This piece holds the thumb in a therapy glove that bends it by air pressure. Positions count from the thumb's knuckle, with the thumb straight.

Requirements:
- Take a thumb up to 70 mm round whose outer joint is at 32 mm and whose tip is at 60 mm.
- Start at 17 mm, beyond the web.
- Accept a strap end 11 mm wide, sewn to the back from 17 to 27 mm.
- Accept an actuator sewn along the back. At its highest pressure it pushes toward the tip with 25 N.
- Carry a 1 mm cord along both sides and round the tip, which pulls back with the same 25 N.
- Let the outer joint bend 70°.
- Be comfortable on skin, with no hard edge at the tip.
- Quantity: 6,000 a year.

Push and pull meet at the tip, so the end must be closed and strong, yet the joint behind it must bend. Stretch laminate, 1.5 mm thick, does both in one piece.

A flat pattern is die cut, folded along one side, and sewn round the tip and down the other side. Steaming on a straight last then gives it its round shape. This needs only a simple die and a last.

It is 25.5 mm across outside and 22.5 mm inside, which is 71 mm round for a 70 mm thumb. It runs from 17 to 61 mm, 44 mm in all. The inside ends at 59.5 mm, half a millimetre short of the thumb's tip, and the laminate stretches by that much.

The end is a half sphere, so the cord has a smooth path round it and presses on no corner. The straight part, 31 mm long, gives the strap and the actuator a plain back to be sewn to.

The part in FreeCAD (millimetres):

```python
"""Thumb pocket. Z runs toward the tip from the pocket's mouth, which is 17 mm beyond the knuckle."""

import FreeCAD as App
import Part
from FreeCAD import Vector

CLOTH = 1.5  # stretch laminate
DIGITS = {
    "thumb": ((55.5, 9, 45), 31.5, 27, (32, 28), (0, 0)),
    "index": ((25, 0, 72), 9.5, 0, (43, 25, 23), (0, 0, 0)),
    "middle": ((2, 0, 74), 3.5, 0, (47, 29, 24), (0, 0, 0)),
    "ring": ((-20, 0, 70), -3, 0, (44, 27, 24), (70, 85, 0)),
    "little": ((-41, 0, 64), -5, 0, (35, 20, 21), (70, 70, 0)),
}
POCKET_D = {"thumb": 25.5, "index": 22.5, "middle": 22.5, "ring": 21.5, "little": 19}
MOUTH = 17
SPLITS = {"thumb": (28, 33), "index": (29, 33), "middle": (28, 33), "ring": (24, 33), "little": (21, 28)}  # the second value is the length of a finger's pocket; the thumb's pair isn't used here
TIP_ROOM = 1


def stall_end(digit):
    return sum(DIGITS[digit][3]) + TIP_ROOM


def pocket_mouth(digit):
    return MOUTH if digit == "thumb" else stall_end(digit) - SPLITS[digit][1]


def finger_last(digit, inset, past=10):
    """A straight fingertip."""
    radius, straight = POCKET_D[digit] / 2 - inset, stall_end(digit) - pocket_mouth(digit) - POCKET_D[digit] / 2
    barrel = Part.makeCylinder(radius, straight + past, Vector(0, 0, -past))
    tip = Part.makeSphere(radius, Vector(0, 0, straight), Vector(0, 0, 1), 0, 90, 360)
    return barrel.fuse(tip).removeSplitter()


digit = "thumb"

result = finger_last(digit, 0, 0).cut(finger_last(digit, CLOTH))
Part.show(result)
```
